A pick-and-place carriage runs along a beam and must stop softly at the beam's front end. Its moving mass is 1.5 kg at 0.3 m/s, and an air cylinder keeps pushing it against the stop with 100 N.

Datum: the centre of the beam's end face, which is 76 mm high and 12.7 mm wide, aluminium, and may be drilled and tapped. The carriage strikes on a line parallel to the beam, 27 mm to the side of the datum and 14 mm below it, and comes to rest 15.5 mm before the end face. A bought shock absorber takes the blow: M8 x 1 over its length, 44 mm long, with a thin lock nut. The stopping place decides where pens are set down, so it must be adjustable by a few millimetres and then stay. Make the part that holds the absorber. 30 a year.

The blow lands beside the beam, so the part is a short arm across the beam's end: a flat plate of 6061, 50 × 82 × 12.7 mm, milled and anodised. No bend or weld is needed.

The absorber screws directly into an M8 x 1 thread through the plate, 27.1 mm to the side and 14 mm below the beam's centre. Turning it sets the stop; the nut locks it. The full 12.7 mm of thread keeps it square to the blow.

Two M5 screws, 28 mm below and 24 mm above the centre, hold the plate to the beam's end. The steady push pries it about the beam's far edge: 100 × (27.1 + 6.35) / 6.35 = 530 N over both. The lower screw, nearer the absorber, takes about 390 N, which is 27 MPa. The plate's own bending is 100 × 27.1 / (71 × 12.7² / 6) = 1.4 MPa through the screw holes, so it doesn't give.

The part in CadQuery (millimetres):

```python
"""Front stop plate. Lies flat: the datum is the origin, y runs up, z away from the beam's end, and the absorber lies towards -x."""

import cadquery as cq

P13 = 12.7
P32 = 31.75
CLEAR = {3: 3.4, 4: 4.5, 5: 5.5, 6: 6.6, 8: 9, 10: 11, 16: 17.5}  # clearance holes to ISO 273
COLUMN_L = 610
COLUMN_SEAT = 12
COLUMN_Z = P32 - COLUMN_SEAT
CROWN_Z = COLUMN_Z + COLUMN_L - COLUMN_SEAT  # underside of the top plate of the stand that holds the beam
HEAD_UP = 120
BUSH = (45, 123)  # long ball bushing 30 x 45 x 123
HEAD_Z = CROWN_Z - 1 - HEAD_UP - BUSH[1] / 2  # middle of the block that carries the beam on the stand
BEAM_X = 100
BEAM_Z = HEAD_Z - 7
BEAM_FACE = BEAM_X - P13
BEAM_END_HOLES = (-28, 24)
GUIDE_Z = HEAD_Z - 21
CARRIAGE_H = 16
ANGLE = (101.6, 50.8, 9.525, 60)  # the carriage's angle, which strikes the absorber: long leg, short leg, wall, height
CARRIER_X = BEAM_FACE - CARRIAGE_H
PUSH_X, BUFFER_X = 40, CARRIER_X - ANGLE[2] / 2

x0 = 52
x1 = 102
height = 82
push = False

middle = BEAM_X - P13 / 2
end = (
    cq.Workplane("XY")
    .center((x0 + x1) / 2 - middle, 0)
    .rect(x1 - x0, height)
    .extrude(P13)
    .edges("|Z")
    .fillet(2)
    .faces(">Z")
    .workplane(origin=(0, 0, 0))
    .pushPoints([(0, z) for z in BEAM_END_HOLES])
    .hole(CLEAR[5])
    .faces(">Z")
    .workplane(origin=(0, 0, 0))
    .pushPoints([(BUFFER_X - middle, GUIDE_Z - BEAM_Z)])
    .hole(8)
)
if push:
    end = (
        end.faces(">Z")
        .workplane(origin=(0, 0, 0))
        .pushPoints([(PUSH_X - middle, GUIDE_Z - BEAM_Z)])
        .hole(16)
    )

result = end
```
